One part is wanted for five shaft ends on a pallet wrapper, 2,500 a year. An M8 bolt in the shaft's end holds it each time.

- Three wheels: the shaft is 20 mm and ends 0.5 mm below the face of a 6204 bearing. The inner ring is 28.6 mm across, the outer ring 47 mm. The cap holds the inner ring; outer ring and hub turn.
- One brake drum: bore 25 mm, with the shaft's end 0.5 mm below the drum's face. The cap holds the drum down.
- One reel spindle, 20 mm: a plastic end turns round it, with a recess 46 mm across and a lip of 34 mm bore whose top is 0.5 mm above the spindle's end. The cap must stop it from being pulled off, without touching it in use.
- Thrust along the shaft: up to 300 N.
- Indoor dust.

All five places can share one stepped disc. The step is 27 mm across. That is smaller than a 6204's inner ring, so it touches nothing that turns; it is wider than the drum's 25 mm bore, so it holds the drum; and it passes through the 34 mm lip.

The step is 1.5 mm high. At the wheels it keeps the disc that far off the outer ring. On the spindle, where the lip stands 0.5 mm above the shaft's end, it leaves 1 mm of running gap.

The disc is 44 mm across: it covers most of the wheel bearing, overlaps the lip by 5 mm all round and still fits the 46 mm recess. The part is 5 mm thick in all, ample for 300 N, with a 9 mm hole for the bolt.

It is turned from free-cutting bar in two chuckings and zinc-plated.

CAD program (CadQuery, mm):

```python
"""Axle cap. At a wheel, its step bears on the inner ring alone."""

import cadquery as cq

CLEAR = {3: 3.4, 4: 4.5, 5: 5.5, 6: 6.6, 8: 9, 10: 11, 12: 13.5, 16: 17.5}

AXLE_CAP_T = 5

result = (
    cq.Workplane("XY")
    .circle(27 / 2)
    .extrude(1.5)
    .faces(">Z")
    .workplane()
    .circle(44 / 2)
    .extrude(AXLE_CAP_T - 1.5)
    .faces(">Z")
    .edges()
    .chamfer(1)
    .faces(">Z")
    .workplane()
    .hole(CLEAR[8])
)
```
